Design the skirt that guards the right front corner of a driverless vehicle against knocks from trolleys. Heights are from the floor; x runs rearward from the arm's axis, y from the centreline. The floor plate behind it has its top at 170, its front edge at x −260, its side at y 470 and a 25 corner cut at 45 degrees. Flat brackets 3 thick lie on that plate and hold the skirt from inside. A safety scanner looks out between 178 and 198, and that slot must stay free. The skirt meets its left neighbour at the centreline and a side panel that starts at x 174. At ramps the floor comes up 17 under the nose, and 20 at x 0 when reversing over a crest. Outside limits are x −270 and y 485. Yearly need: 20.

A 3 mm S235 strip does this job: laser cut, folded twice by 45 degrees, welded to its brackets and powder coated. Two 45 degree folds follow the plate's cut corner and leave 11 of air to it, where a single square corner would stick out further.

The top edge is at 177, 1 under the scanner's slot. The lower edge is at 40, which leaves 23 over the ramp at the nose. It runs straight at 40 all along, so 20 of air is left at x 0 when reversing over the steepest crest. An edge that dipped to 20 along the side would have no air left there and could touch.

The outside faces lie at x −265 and y 480, with 2 and 7 of air to the floor plate. The strip ends 1 short of the centreline and 5 short of the side panel, so each panel comes off alone.

The part in CadQuery (millimetres):

```python
"""Right front bumper."""

import math
import cadquery as cq

NOSE_X, HALF_WIDTH = -265, 480
BAND_T = 3
BAND_Z = (40, 177)
BAND_CORNER = 20
BAND_SEAMS = (170, 607, 824)

BEND_R = 8  # inner radius of the bends
END_X, END_Y = BAND_SEAMS[0] - 1, 1
MID_Z = sum(BAND_Z) / 2

shift = BAND_T * math.tan(math.radians(22.5))
outer = [(NOSE_X + BAND_CORNER, HALF_WIDTH), (NOSE_X, HALF_WIDTH - BAND_CORNER)]
inner = [
    (NOSE_X + BAND_CORNER + shift, HALF_WIDTH - BAND_T),
    (NOSE_X + BAND_T, HALF_WIDTH - BAND_CORNER - shift),
]

path = [
    (END_X, HALF_WIDTH),
    *outer,
    (NOSE_X, END_Y),
    (NOSE_X + BAND_T, END_Y),
    *reversed(inner),
    (END_X, HALF_WIDTH - BAND_T),
]


def bends(corners):
    """Selects the upright edges at two corners."""
    first, second = [cq.selectors.NearestToPointSelector((x, y, MID_Z)) for x, y in corners]
    return first + second


# the lower edge is straight, to clear a crest
wall = (
    cq.Workplane("XY", origin=(0, 0, BAND_Z[0]))
    .polyline(path)
    .close()
    .extrude(BAND_Z[1] - BAND_Z[0])
    .edges(bends(outer))
    .fillet(BEND_R + BAND_T)
    .edges(bends(inner))
    .fillet(BEND_R)
)

result = wall
```
